This is the back half of a toy's right forearm, which folds by hand at the elbow from 31 to 76 degrees; sizes are from the elbow axis toward the hand, and from the seam, which runs along the forearm's middle. The upper arm ends in a ball of 9 mm radius with a 5.1 mm bore, from 0.2 to 7.6 mm behind the seam, on which the forearm turns; the front half is drawn on by screws at 0 and 15.5 mm, its elbow seat lies 1 mm in front of the seam, and its two 1.35 mm pins stand at 14.5 mm, 12.5 mm either side. A 5 x 1.5 mm O-ring round the elbow axis, squeezed to 1.2 mm between that seat and the arm's hub, holds the elbow where it is set. At the wrist, 26 mm out, a glove with a 23 mm neck and a 25.7 mm flange, 2.1 to 3.5 mm inside the end, must neither pull out nor turn, and its flange has a flat 11.85 mm from the axis at the back; 100,000 are needed a year.

I make the elbow pin part of this half. It is 4.9 mm across, passes through the arm's bore and ends 1 mm beyond the seam on the front half's seat. The elbow screw then clamps plastic to plastic, and tightening it does not jam the joint. A 6.6 mm shoulder at the pin's root stops the arm's hub from behind, against the push of the O-ring.

The shell is moulded ABS, about 1.4 mm thick along the sleeve and 1.7 mm at the cuff. Its mouth is cut at a slant, so that the upper arm can swing until it meets the edge at the straight end of the range.

A groove in the cuff takes the glove's flange, and a flat key in it, 11.95 mm from the axis, stops the glove from turning. A second boss takes the cuff screw, and two 1.5 mm holes take the front half's pins. The hoop round the elbow and the domed button in its sunk ring on the cuff are decoration.

The part in build123d (millimetres):

```python
"""Right sleeve back."""

from functools import cache
from math import cos, radians, sin, tan
from build123d import *

X, Y, Z = Vector(1, 0, 0), Vector(0, 1, 0), Vector(0, 0, 1)
PILOT_D = 1.8
PILOT_DEPTH = 5.8
CLEAR_D = 2.4
BOSS_D, COUNTERBORE_D, TUBE_D, SEAT_T = 5, 4.7, 7.4, 1.5
HUB_Z = (-1, 7.6)
SLEEVE = [(-24, 8.8), (-9, 12.2), (6, 12.6)]  # along the forearm from the elbow, radius
MOUTH_X, MOUTH_RIM, MOUTH_WAY = -9, 2.2, Vector(-1, 0.85, 0.38).normalized()
MOUTH_TIP_X, MOUTH_TIP_WAY = -16.2, Vector(-1, 0.2, 0.1).normalized()
HOOP = [(-14, 53), (-6, 53), (1, 49), (4.6, 33), (3.6, 14), (-0.5, 4), (-5, 3)]  # the ridge round the elbow pad: x, degrees outward from the back
CUFF_X = 10
CUFF_R = 15.2
WRIST_X = 26
WRIST_R = 11.5
CUFF_SCREW_X = 15.5
BUTTON, BUTTON_D = (18.5, 28), 8.6  # on the cuff: x, degrees outward from the back


def polar(r, angle, origin=(0, 0)):
    return origin[0] + r * cos(radians(angle)), origin[1] + r * sin(radians(angle))


def peg(at, way, d, length, draft=1.0):
    """A round post or core pin: d across at its start, narrowing by the draft."""
    plane, tip = Plane(Vector(at), z_dir=way), d / 2 - length * tan(radians(draft))
    return Solid.make_cone(d / 2, tip, length, plane) if draft else Solid.make_cylinder(d / 2, length, plane)


def rounded(w, h, r):
    wire = Wire.make_rect(w, h)
    return wire.fillet_2d(r, wire.vertices()) if r else wire


def block(at, way, w, h, length, draft=1.0, r=0.0):
    """A rib, pad or window, w along x (along y, if it points along x) by h at its start, narrowing by the draft."""
    plane, lean = Plane(Vector(at), x_dir=Y if abs(way.X) > 0.9 else X, z_dir=way), length * tan(radians(draft))
    return Solid.make_loft([plane * rounded(w, h, r), plane.offset(length) * rounded(w - 2 * lean, h - 2 * lean, r and r - lean)], ruled=True)


def beyond(at, way, size=400):
    """All that lies on one side of a plane."""
    return block(at, way, size, size, size / 2, 0)


def ball(at, r, seam=-Z, poles=X):
    return Solid.make_sphere(r, Plane(Vector(at), x_dir=seam, z_dir=poles))


def path(points, plane=Plane.XY):
    """A closed face through points. A point in a list of its own is the middle of an arc."""
    spots = [plane.from_local_coords(p[0] if isinstance(p, list) else p) for p in (*points, points[0])]
    edges, k = [], 0
    while k < len(points):
        arc = k + 1 < len(points) and isinstance(points[k + 1], list)
        edges.append(Edge.make_three_point_arc(*spots[k : k + 3]) if arc else Edge.make_line(*spots[k : k + 2]))
        k += 2 if arc else 1
    return Face(Wire(edges))


def turned(profile, at, axis, seam):
    """A profile of (along the axis, radius), turned all round."""
    return Solid.revolve(path(profile, Plane(Vector(at), x_dir=axis, z_dir=axis.cross(seam))), 360, Axis(at, axis))


def common(a, *others):
    for b in others:
        a = Compound(a.intersect(b).solids())
    return a


def less(a, *others):
    return Compound(a.cut(*others).solids())


def both(a, *others):
    return Compound(a.fuse(*others).solids())


def pilot(at, way, depth=PILOT_DEPTH):
    return peg(at, way, PILOT_D, depth, 0.6)


def screw_way(at, way, length):
    """Clearance hole and counterbore of a tapping screw, from the face that is drawn tight toward the screw's head."""
    return [peg(Vector(at) - way * 0.5, way, CLEAR_D, SEAT_T + 1, 0), peg(Vector(at) + way * SEAT_T, way, COUNTERBORE_D, length, -0.6)]


def sleeve_body(proud):
    return turned([(SLEEVE[0][0], 0), *[(x, r + proud) for x, r in SLEEVE], (CUFF_X + 1, SLEEVE[-1][1] + proud), (CUFF_X + 1.2, 0)], (0, 0, 0), X, Y)


def mouth(back):
    """All that the slanted mouth of the sleeve takes away, with its blunted tip."""
    return both(*[beyond(Vector(x, 0, 0) - way * back, way, size) for x, way, size in ((MOUTH_X, MOUTH_WAY, 120), (MOUTH_TIP_X, MOUTH_TIP_WAY, 90))])


def mouth_rim():
    """The raised rim round the mouth, seen from the back; its step leans for draft."""
    edge = [polar3(SLEEVE[1][1], angle) for angle in (12, 90, 168)]
    a, b, c = [(MOUTH_X - (MOUTH_RIM + p.dot(MOUTH_WAY)) / MOUTH_WAY.X, p.Y) for p in edge]
    return Solid.extrude(path([(a[0], 16), a, [b], c, (c[0], -16), (-40, -16), (-40, 16)], Plane.XY.offset(-1)), Vector(-0.6, 0, 17))


def sleeve_radius(x):
    (x0, r0), (x1, r1) = SLEEVE[:2] if x < SLEEVE[1][0] else SLEEVE[1:]
    return r0 + (r1 - r0) * (x - x0) / (x1 - x0)


def on_sleeve(x, angle, r):
    return Vector(x, 0, 0) + polar3(r, 90 + angle)


def sleeve_bore(side):
    """The inside of the sleeve, with a groove for the glove's flange."""
    r, end = SLEEVE[-1][1], WRIST_X
    neck = WRIST_R + 0.15
    bore = [(-30, 0), (-30, SLEEVE[0][1] - 1.8), *[(x, r - 1.4) for x, r in SLEEVE], (CUFF_X, r - 1.2), (CUFF_X + 2, CUFF_R - 1.8),
        (end - 5.3, CUFF_R - 2), (end - 5.2, neck), (end - 3.8, neck), (end - 3.7, neck + 1.4), (end - 1.9, neck + 1.4), (end - 1.8, neck),
        (end + 1, neck), (end + 1.7, 0)]
    return turned(bore, (0, 0, 0), X, -side * Z)


def sleeve_half(side):
    """side 1 is the back of the forearm, -1 the palm side."""
    r, end, way = SLEEVE[-1][1], WRIST_X, side * Z
    cuff = [(CUFF_X - 4.6, 0), (CUFF_X - 4.5, r - 0.5), [(CUFF_X - 3, r + 0.7)], (CUFF_X - 1.2, r + 1), (CUFF_X - 0.1, CUFF_R - 0.6),
        [(CUFF_X + 0.5, CUFF_R - 0.15)], (CUFF_X + 1.3, CUFF_R), (end - 1.6, CUFF_R - 0.4), [(end - 0.6, CUFF_R - 0.8)], (end - 0.1, CUFF_R - 1.8),
        (end + 0.3, 0)]
    with BuildPart() as half:
        add([sleeve_body(0), turned(cuff, (0, 0, 0), X, -way), common(sleeve_body(0.45), mouth_rim() if side > 0 else mouth(MOUTH_RIM))])
        split(bisect_by=Plane((0, 0, 0), z_dir=way), keep=Keep.TOP)
        if side > 0:
            line = Edge.make_spline([on_sleeve(x, angle, sleeve_radius(x) - 1.9) for x, angle in HOOP])
            add(Solid.sweep(Wire.make_circle(2.4, Plane(line @ 0, z_dir=line % 0)), line, make_solid=True))
            x, angle = BUTTON
            dimple = common(peg(on_sleeve(x, angle, CUFF_R) - Z * 5, Z, BUTTON_D, 10, -3),
                less(peg((CUFF_X, 0, 0), X, 40, 20, 0), peg((0, 0, 0), X, 2 * CUFF_R - 1.9, 40, 0)))
            add(less(dimple, ball(on_sleeve(x, angle, CUFF_R - 7.1), 7.3)), mode=Mode.SUBTRACT)
        add([sleeve_bore(side), mouth(0)], mode=Mode.SUBTRACT)

        # Elbow pin, cuff screw and the key of the glove
        limit = both(sleeve_body(-0.7), peg((CUFF_X + 0.5, 0, 0), X, 2 * CUFF_R - 2.4, 10, 0))
        if side > 0:
            pin = Vector(0, 0, HUB_Z[0])
            add([common(peg(at, Z, d, 16, -0.6), limit) for at, d in ((pin, BOSS_D - 0.1), ((0, 0, HUB_Z[1]), 6.6), ((CUFF_SCREW_X, 0, 0), BOSS_D - 0.4))])
            add([pilot(pin, Z, 11.5), pilot((CUFF_SCREW_X, 0, 0), Z, 12)], mode=Mode.SUBTRACT)
            add(block((end - 2.8, 0, WRIST_R + 0.45), Z, 2.6, 11, 1.3, 0))
        else:
            seats = ((0, 0, HUB_Z[0]), (CUFF_SCREW_X, 0, 0))
            add([common(peg(at, -Z, d, 16, -0.6), limit) for at, d in zip(seats, (TUBE_D + 0.2, TUBE_D - 0.2))])
            add([cut for at in seats for cut in screw_way(at, -Z, 16)], mode=Mode.SUBTRACT)
        pins = [(CUFF_X + 4.5, s * (CUFF_R - 2.7)) for s in (-1, 1)]
        add([common(peg((x, y, 0), way, 3.4, 9, -0.6), limit) for x, y in pins])
        if side > 0:
            add([peg((x, y, 0), Z, 1.5, 2.2, 0) for x, y in pins], mode=Mode.SUBTRACT)
        else:
            add([peg((x, y, 0), Z, 1.35, 1.6, 2) for x, y in pins])
    return half


@cache
def make_right_sleeve_back():
    return sleeve_half(1).part


def polar3(r, angle):
    """A vector square to x, at an angle from y toward z."""
    return Vector(0, *polar(r, angle))


result = make_right_sleeve_back()
```
